Our screwdriver holds its screw by vacuum, 0.6 bar below atmosphere. This housing closes the air space round the bit, joins the hose to it and carries the sprung nozzle. Operators take it off, hose and all, to change bits.

Depths are from the driver nose's shoulder, which is 16.8 across. Below it a plain spigot of 13.95 is 8 long. Inside turn a chuck and its clips, up to 12 across, ending at 25 deep, and a 4 mm bit on the axis. The nozzle guide has an outside thread M12 × 1, 5.5 long, and its 14 mm flange must seat at 36. The nozzle's spring, 8.5 outside, needs a seat at 27.5 facing down.

The hose fitting has an M5 thread 4 long and is 8 across flats. The torque cap's underside, 18 to 30 across, comes down to the shoulder's plane and must be stopped there. 400 a year.

It has to come off by hand, so it slips onto the spigot with a 14 mm bore and is held by one M3 set screw, 4 mm below its top. The top face seats on the nose's shoulder and seals there. The vacuum helps, pressing it on with about 9 N (154 mm² × 0.06). The same face, 27 across, stops the torque cap.

Below the spigot the bore is 13, which clears the turning chuck by 0.5. A web 1.5 thick closes it at 26 deep, 1 mm under the spindle. Its 6 mm hole passes bit and air, and its underside seats the spring.

The M12 × 1 thread lies between a counterbore and a relief, so the guide's flange can seat squarely.

The fitting needs a flat face to seal on. I mill one 12 mm from the axis and 13 high, which leaves 5.5 mm of wall for the 4 mm thread. The rest is turned from aluminium and nickel plated, with the lower end tapered to 21.

The model, in OpenSCAD:

```openscad
// Suction body. Its top face seats and seals on the nose's shoulder. With its set screw eased it pulls off, hose and all, and bares the chuck.
// z runs up from the bench; the nose's shoulder, from which the depths are counted down, lies at z = 339.

$fn = 96;

eps = 0.01;
NOSE_END = 331;
// the nose ends in a plain spigot, on which the suction body slips up to a shoulder
SPIGOT_D = 14;
SUCTION_BORE = 13;
SUCTION_D = 27;
SUCTION_Z = [303, 339];
SUCTION_WEB = [311.5, 313];
SUCTION_PORT = 325;
SUCTION_LOCK_Z = 335;
SUCTION_SEAT = NOSE_END - 2;
PORT_FACE = 1.5 - SUCTION_D / 2;
// M12 x 1, between a counterbore and a relief
GUIDE_THREAD = 12;
GUIDE_THREAD_Z = [SUCTION_Z[0] + 2, SUCTION_WEB[0] - 1.5];

low = SUCTION_Z[0];
high = SUCTION_Z[1];
start = GUIDE_THREAD_Z[0];
stop = GUIDE_THREAD_Z[1];
relief = GUIDE_THREAD + 0.2;

// A body of revolution about Z through corners [diameter, z].
module turned(profile) {
    rotate_extrude()
        polygon([for (c = profile) [c[0] / 2, c[1]]]);
}

difference() {
    turned([
        [relief, low], [SUCTION_D - 6, low], [SUCTION_D, low + 8], [SUCTION_D, high],
        [SPIGOT_D, high], [SPIGOT_D, SUCTION_SEAT], [SUCTION_BORE, SUCTION_SEAT],
        [SUCTION_BORE, SUCTION_WEB[1]], [6, SUCTION_WEB[1]], [6, SUCTION_WEB[0]],
        [relief, SUCTION_WEB[0]], [relief, stop], [GUIDE_THREAD, stop],
        [GUIDE_THREAD, start], [relief, start]
    ]);

    // flat face around the suction port
    translate([-SUCTION_D, -SUCTION_D, SUCTION_PORT - 6.5])
        cube([SUCTION_D + PORT_FACE, 2 * SUCTION_D, 13]);

    // suction port
    translate([PORT_FACE - eps, 0, SUCTION_PORT])
        rotate([0, 90, 0])
            cylinder(d = 5, h = eps - PORT_FACE);

    // set screw hole
    translate([0, 0, SUCTION_LOCK_Z])
        rotate([-90, 0, 0])
            cylinder(d = 3, h = SUCTION_D / 2 + eps);
}
```
